One phase of a 250 kVA transformer's low-voltage winding reaches its bushing through this conductor, which carries 361 A, and 9 kA for 2 s in a short circuit, in oil of up to 100 °C. It seats under a 32 mm square collar on the bushing's upright M20 stem; from the stem's axis at that face, the M12 bolt through the winding's upright aluminium bar, 40 mm wide, lies 117 mm to the left, 63 mm down and 36 mm forward, at the bar's front face. The stem hangs from the cover and the bar stands on the core, so they may end up 6 mm out in height and 4 mm sideways, and the cover flexes with the oil's pressure; a steel rim 63 mm in front of the stem limits the room, and 1,500 links are needed a year.

A stiff strip would pass every misfit and movement on to the bushing. The link is therefore a pack of twenty copper foils of 0.2 mm, which, while loose, bends 20² = 400 times more easily than one 4 mm strip. The foils are cut, stacked, bent and tinned. Palm and leg are press-welded solid for the bolted joints; only the bow between them stays loose.

The bow swings out to 52 mm in front of the stem, which gives the foils length to flex and leaves 11 mm to the rim. From there the leg runs sideways to a 40 × 40 mm lap on the bar.

The section of 40 × 4 = 160 mm² carries 361 / 160 = 2.3 A/mm². A short at 56 A/mm² for 2 s warms it from 100 °C by 56² × 2 × 2.4e-5 / 3.45e-3 = 44 K. The holes are 21 mm for the stem and 13.5 mm for the bolt.

The part in CadQuery (millimetres):

```python
"""Left link."""

import math

import cadquery as cq

CLEAR = {6: 6.6, 8: 9, 10: 11, 12: 13.5, 16: 18, 20: 21}
RIM_TOP = 926
STOP = 6
COVER_T = 5
COVER_Z = RIM_TOP + STOP
DECK = COVER_Z + COVER_T
COLLAR_H = 16
CUSHION_T = 2
COLLAR_POCKET_H = {12: 16, 20: 10}
LV_Y = -132
LV_PITCH = 110
LV_LOWER_H = 36
LV_PAD_T = 2
LV_POCKET_TOP = COLLAR_POCKET_H[20] - COVER_T - LV_PAD_T - LV_LOWER_H
PALM_TOP = DECK + LV_POCKET_TOP - CUSHION_T - COLLAR_H
LIMB_PITCH, YOKE_PITCH, YOKE_Z = 282, 600, 138
TOP_YOKE_Z = YOKE_Z + YOKE_PITCH
CLAMP_CROWN = 45
CLAMP_TOP = TOP_YOKE_Z + CLAMP_CROWN
BAR_W = 40
BAR_T = 5
LINK_T = 4
LINK_BOW = 18
LINK_BOW_H = 36
LINK_BEND_R = 8
START_Y = 146
FINISH_Y = 163
STAR_Z = CLAMP_TOP - 40
LINK_Z = CLAMP_TOP + 40
NEUTRAL_Y = START_Y + BAR_T
LIMBS_X = [k * LIMB_PITCH for k in (-1, 0, 1)]
LV_X = [(k - 1.5) * LV_PITCH for k in range(4)]  # three phases, then the neutral
LINKS = [*[(limb - stem, LINK_Z - PALM_TOP, -FINISH_Y - BAR_T - LV_Y) for limb, stem in zip(LIMBS_X, LV_X)], (0, STAR_Z - PALM_TOP, -NEUTRAL_Y - BAR_T - LV_Y)]


def link(bolt_x, z, y):  # the foils are drawn as one solid
    """A pack of copper foils from a bar's bolt to the palm on an LV stem, whose axis is z. Palm and leg are press-welded; the loose bow lets the cover breathe."""
    t, w, r, out = LINK_T, BAR_W / 2, LINK_BEND_R, y - LINK_BOW
    lean = math.atan2(LINK_BOW, LINK_BOW_H - t)  # of the bow's slope from the vertical
    bow_in, bow_out = (out, -t), (out - t * math.tan((math.pi / 2 + lean) / 2), 0)
    leg_in, leg_out = (y, -LINK_BOW_H), (y - t, -LINK_BOW_H - t * math.tan(lean / 2))
    piece = (
        cq.Workplane("YZ")
        .polyline([(w, -t), bow_in, leg_in, (y, z - w), (y - t, z - w), leg_out, bow_out, (w, 0)])
        .close()
        .extrude(w, both=True)
    )
    for corner, radius in ((bow_in, r), (bow_out, r + t), (leg_in, r), (leg_out, r - t)):
        piece = piece.edges("|X").edges(cq.selectors.NearestToPointSelector((0, *corner))).fillet(radius)
    bar_end = cq.Workplane("XY").box(abs(bolt_x) + BAR_W, t, BAR_W).translate((bolt_x / 2, y - t / 2, z))
    stem_hole = cq.Workplane("XY").circle(CLEAR[20] / 2).extrude(-t)
    bolt_hole = cq.Workplane("XZ", origin=(bolt_x, y, z)).circle(CLEAR[12] / 2).extrude(t)
    return piece.union(bar_end).cut(stem_hole).cut(bolt_hole)


result = link(*LINKS[0])
```
